- Carries both front casters of a delivery robot on a middle pivot, so that all wheels stay on uneven paving.
- Datum: floor, midway between the casters; x across, y forward, z up, in mm.
- Caster stems: upright at x ±125. Each turns in two 20 × 47 × 14 bearings.
- Pivot: along y at z 207, on two flanged bushes of 23 outside, 20 long.
- Beam above: underside at z 242, lips 102 apart inside. It must stop the tilt at 3 degrees each way.
- Caster forks end at z 168 and swing all round.
- Worst case: a kerb blow of 2.5 kN at each caster.
- Spray and grit.
- One per robot; 30 a year.

Two upright bores and a cross bore must stay true to each other under a hard knock, so I mill the piece from one block of 6061-T6.

It is 312 mm long, 62 wide and 60 high. The height sets each caster's two bearings 46 mm apart between centres, which steadies the stem. The lower seat grips its bearing and the upper lets it float. The top lies at z 234, so at 3 degrees of tilt an end just meets the beam; no separate stop is needed.

Two pockets, 70 × 48 mm, run right through and take out weight, leaving side walls of 7 mm. For a blow straight up in line with the stem, the walls near the pivot see 2,500 × 103 × 30 / 252,000 = 31 MPa, far below yield. A kerb that pushes straight back on the wheel's axle, at z 75, loads them harder. It twists the arm by 2,500 × 129 = 322,500 N mm, which the two walls, 55 mm apart between centres, take as 5,860 N up and down: 5,860 × 35 / 4,200 = 49 MPa. The push itself bends each wall sideways, 1,250 × 35 / 490 = 89 MPa, and stretches or squeezes it, 2,500 × 68 / 55 / 420 = 7 MPa. Together that is 145 MPa against a yield of 240 MPa: the walls hold, but I would not thin them. The middle block keeps 10 mm of metal beside the 23 mm pivot bore.

The part in build123d (millimetres):

```python
"""Rocker."""

from functools import cache
from build123d import *

SIDES = {1: "Right", -1: "Left"}
BEARINGS = {"6204": (20, 47, 14, 28.6), "6203": (17, 40, 12, 24.4), "6003": (17, 35, 10, 22.8), "6000": (10, 26, 8, 15.1),
            "6200": (10, 30, 9, 16.4)}  # bore, outside, width, inner ring
SEAT_PRESS = 0.02
SEAT_PLAY = 0.02
END_FLOAT = 0.3
LEAD_IN = 0.5
CASTER_X = 125
ROCKER_Z, ROCKER_R, ROCKER_BORE, ROCKER_POCKET, ROCKER_POCKET_X, ROCKER_POCKET_R = (174, 234), 31, 41, (70, 48), 57, 10
ROCK_Z = 207
BUSH = (20, 23, 20)
UP = Vector(0, 0, 1)
AHEAD = Vector(0, 1, 0)


def outline_of(points):
    return Face(Wire.make_polygon([Vector(p) for p in points]))


def stepped(start, *steps, inside=False, edge=LEAD_IN):
    """The (r, z) outline of steps (diameter, end), outside or inside, with each projecting corner chamfered."""
    way, points = (-1 if inside else 1), []
    radii = [None, *(d / 2 for d, _ in steps), None]
    for k, (_, end) in enumerate(steps):
        r = radii[k + 1]
        for z, other, along in ((start, radii[k], 1), (end, radii[k + 2], -1)):
            proud = other is None or way * (r - other) > edge + 0.05
            points += [(r - way * edge, z), (r, z + along * edge)][::along] if proud else [(r, z)]
        start = end
    return points


def turned(outside, inside=None):
    """The section to revolve, between an outer and an inner outline."""
    inside = inside or [(0, outside[0][1]), (0, outside[-1][1])]
    return Plane.XZ * outline_of(outside + inside[::-1])


def seat_d(bearing, tight=False):
    """N7 grips the outer ring that locates a shaft; in H7 the other one floats."""
    return BEARINGS[bearing][1] + (-SEAT_PRESS if tight else SEAT_PLAY)


SEAT_6204, SEAT_6003, SEAT_6000 = (BEARINGS[size][2] for size in ("6204", "6003", "6000"))


@cache
def make_rocker():
    # Each end seats a caster's two 6204 bearings, 46 apart; two bushes are pressed into its middle
    low, high = ROCKER_Z
    seats = stepped(low, (seat_d("6204", True), low + SEAT_6204), (ROCKER_BORE, high - SEAT_6204 - END_FLOAT), (seat_d("6204"), high), inside=True, edge=LEAD_IN)
    with BuildPart() as rocker:
        with BuildSketch(Plane.XY.offset(low)):
            SlotCenterToCenter(2 * CASTER_X, 2 * ROCKER_R)
            with GridLocations(2 * ROCKER_POCKET_X, 0, 2, 1):
                RectangleRounded(*ROCKER_POCKET, ROCKER_POCKET_R, mode=Mode.SUBTRACT)
        extrude(amount=high - low)
        for side in SIDES:
            revolve(Pos(side * CASTER_X, 0, 0) * turned(seats), Axis((side * CASTER_X, 0, 0), UP), mode=Mode.SUBTRACT)
        bore = Pos(0, 0, ROCK_Z) * Rot(90, 0, 0) * turned(stepped(-ROCKER_R, (BUSH[1], ROCKER_R), inside=True))
        revolve(bore, Axis((0, 0, ROCK_Z), AHEAD), mode=Mode.SUBTRACT)
    return rocker.part


result = make_rocker()
```
